An infrared receiver on a small vehicle has to hear its handset from any side. The driver stands, so the light comes level or from above. Design the window that gathers this light and sends it down to the detector. One is needed a year.

Take the inner face of the housing's top wall as zero, with up positive. The wall is 1.2 mm thick and has a round hole of 9.2 mm. The detector lies on the hole's axis, under the window. A circuit board's upper edge stands at −1.0 mm, and the room inside the housing is 10.4 mm from front to back. Its front and back walls meet the top wall in rounds of 0.6 mm radius. The housing closes round the window in two halves that part through the hole's axis. Above the housing the space is free. There is no load beyond a knock from a hand, but it works outdoors in snow.

A flat window would see only what is above it. I use a dark red plug, clear to infrared, with a cone sunk into its top and a clear lid over the cone. Level light enters through the round side and meets the cone's 45 degree face from inside. For a clear resin with an index near 1.5, total reflection starts at about 42 degrees, so the face throws the light down without a mirror coating. Light from above strikes it more flatly still and is reflected too.

Resin printing gives plug and lid, as two pieces, without a mould, but not yet clear: its layers leave fine steps, which scatter the light, most of all on the cone's 45 degree face. The cone, the round side, the ceiling of the hollow and both faces of the lid are therefore sanded wet and polished. The supports stand on the flange and on the lid's edge, away from the optical faces.

The plug is 9 mm across in the 9.2 mm hole and rises 7.5 mm above its flange. The cone is 3.7 mm deep, so all of it stands above the housing. Below it the plug is hollow, with walls of 1.2 mm. The flange, 10.2 mm across and 0.8 mm thick, is shut in between wall and board, and needs no glue. A full round would be too wide for the rounds at the front and back of the room: even when it rests on the board, they leave only 10.1 mm at its upper edge. The flange therefore has two flats, 9.2 mm apart, which face front and back and clear the rounds even when it is pushed up against the wall; at the sides it still reaches 0.5 mm under the wall. Water or snow in an open cone would spoil the reflection, and while the vehicle drives in falling snow nobody can wipe it out. The lid, a disc 9 mm across and 0.8 mm thick, is therefore glued all round onto the 0.8 mm rim of the cone, so that the cone keeps its air. Snow that lies on it leaves level and slanting light its way in through the round side. The glue is only a thin film, so the lid's top stands 8.3 mm above the flange. The program draws plug and lid as glued, in one solid; for printing they are parted at the rim, 7.5 mm above the flange. The glue is epoxy, put on after the polishing; the fumes of superglue would cloud the cone.

CAD program (build123d, mm):

```python
"""Receiver dome. Clear to infrared. The cone sunk in its top is a mirror by total reflection: it turns light from all round down onto the detector.
Its flange, under z = 0, is shut in between the housing and the edge of the board. z = 0 lies 0.1 under the inner face of the housing's top wall.
A lid, printed as a piece of its own and glued on, keeps water and snow out of the cone."""

from build123d import *

WALL = 1.2
DOME_D, DOME_H, DOME_FLANGE_D, DOME_FLANGE_T, DOME_CONE = 9, 7.5, 10.2, 0.8, 3.7
DOME_FLANGE_W, DOME_LID_T = 9.2, 0.8  # across the flange's two flats, which face front and back; the lid's thickness


def outline(points, plane=Plane.XY):
    with BuildSketch(plane) as sketch:
        with BuildLine():
            Polyline(*points, close=True)
        make_face()
    return sketch.sketch


def turned(points):
    """A solid of revolution about Z from (radius, z) corners."""
    with BuildPart() as part:
        revolve(outline(points, Plane.XZ), Axis.Z)
    return part.part


def dome_hollow():
    top, bore = DOME_H - DOME_CONE - WALL, DOME_D / 2 - WALL
    return turned([(0, -DOME_FLANGE_T), (bore, -DOME_FLANGE_T), (bore, top), (0, top)])


r = DOME_D / 2
with BuildPart() as part:
    add(turned([(0, -DOME_FLANGE_T), (DOME_FLANGE_D / 2, -DOME_FLANGE_T), (DOME_FLANGE_D / 2, 0), (r, 0), (r, DOME_H), (DOME_CONE, DOME_H), (0, DOME_H - DOME_CONE)]))
    # only the flange is wide enough to be cut by its flats
    Box(2 * DOME_FLANGE_D, DOME_FLANGE_W, 4 * DOME_H, mode=Mode.INTERSECT)
    add(dome_hollow(), mode=Mode.SUBTRACT)
    # the lid, drawn as glued onto the cone's rim; for printing, part the two at DOME_H
    with Locations((0, 0, DOME_H)):
        Cylinder(r, DOME_LID_T, align=(Align.CENTER, Align.CENTER, Align.MIN))

result = part.part
```
